Under the nose of a pluggable module, a small rocker turns on two trunnions in open-bottomed seats. Your part closes those seats and returns the rocker. Origin on the pivot axis, y rearward, z up, mm.

It lies in a recess 12.2 × 8.5, centred at y 0.5, whose roof is at z −0.8; with the latch shut, nothing may hang below z −1.35. Two 1.6 pegs come down at x ±4.4, y 0, and are staked over your part into heads 2.1 across and 0.3 high. The 1.5 trunnions sit at x ±2 to ±3 and press down with about 10 N together when a cable is pulled.

The rocker is 4 wide. Push it up at y −8.6, where its underside is at z −0.5 and drops 0.94 on release; 0.5 to 2 N will do. Its hub reaches down to z −0.8 between y −2.4 and 0. We build 200,000 a year.

One strip can do both jobs: a flat plate under the trunnions with a leaf cut from its middle. Hard 301 stainless, 0.2 thick, is stiff enough as a cover and springy enough as a leaf, and a progressive die makes it in one pass.

The plate is 11.9 × 7.2 with 1.7 holes over the pegs. The slot for the leaf is 4.4 wide, so the trunnions still bear on the plate from x 2.2 outward.

The leaf is 3.2 wide and starts behind the pivot, at y 1.6, which gives it about 10 mm of length to follow the rocker's 0.94. It first dips 10° to pass under the hub, then rises 4.25° to the arm. With the latch shut, its lowest point is at z −1.29, inside the limit.

It is drawn as fitted. The die sets the second bend 6.5° further, for an estimated 0.7 N at rest and 1.4 N released, still to be measured.

The part in CadQuery (millimetres):

```python
"""Bottom plate. Here z 0 is the flat plate's underside, 1 mm below the pivot axis; x and y count from the pivot."""

import math

import cadquery as cq

PLATE_W = 11.9
PLATE_L = 7.2
PLATE_T = 0.2
PEG_X = 4.4
PEG_D = 1.6
LEAF_W, LEAF_SLOT, LEAF_ROOT, LEAF_FLAT, LEAF_L, LEAF_R, LEAF_RISE = 3.2, 0.6, 1.6, 0.3, 7.8, 2, 4.25
LEAF_DIP, LEAF_DIP_L = 10, 1.3  # the leaf dips under the rocker's hub
LEAF_LEGS = [(LEAF_FLAT, LEAF_DIP, LEAF_R), (LEAF_DIP_L, -LEAF_DIP - LEAF_RISE, LEAF_R), (LEAF_L, 0, 0)]


def bent_strip(start, heading, legs, thickness):
    """The two long sides of a strip about its middle line; legs are (straight, bend angle, inside radius).

    Each side lists its start, then the end of each straight and the middle and end of each bend.
    """

    def normal(angle):
        return cq.Vector(-math.sin(math.radians(angle)), math.cos(math.radians(angle)))

    at = cq.Vector(*start)
    stations = [(at, heading)]
    for straight, angle, radius in legs:
        way = cq.Vector(math.cos(math.radians(heading)), math.sin(math.radians(heading)))
        at = at + way * straight
        stations.append((at, heading))
        if angle:
            r = math.copysign(radius + thickness / 2, angle)
            center = at + normal(heading) * r
            for turn in (angle / 2, angle):
                stations.append((center - normal(heading + turn) * r, heading + turn))
            at, heading = stations[-1]
    return [
        [(p + normal(a) * offset).toTuple()[:2] for p, a in stations]
        for offset in (thickness / 2, -thickness / 2)
    ]


plate = (
    cq.Workplane("XY")
    .box(PLATE_W, PLATE_L, PLATE_T, centered=(True, True, False))
    .edges("|Z")
    .fillet(0.5)
)
slot = (
    cq.Workplane("XY")
    .center(0, (LEAF_ROOT - PLATE_L) / 2)
    .rect(LEAF_W + 2 * LEAF_SLOT, LEAF_ROOT + PLATE_L)
    .extrude(PLATE_T)
)
pegs = (
    cq.Workplane("XY")
    .pushPoints([(-PEG_X, 0), (PEG_X, 0)])
    .circle(PEG_D / 2 + 0.05)
    .extrude(PLATE_T)
)

a, b = bent_strip((LEAF_ROOT, PLATE_T / 2), 180, LEAF_LEGS, PLATE_T)
leaf = (
    cq.Workplane("YZ")
    .moveTo(*a[0])
    .lineTo(*a[1])
    .threePointArc(a[2], a[3])
    .lineTo(*a[4])
    .threePointArc(a[5], a[6])
    .lineTo(*a[7])
    .lineTo(*b[7])
    .lineTo(*b[6])
    .threePointArc(b[5], b[4])
    .lineTo(*b[3])
    .threePointArc(b[2], b[1])
    .lineTo(*b[0])
    .close()
    .extrude(LEAF_W / 2, both=True)
)

result = plate.cut(slot).cut(pegs).union(leaf)
```
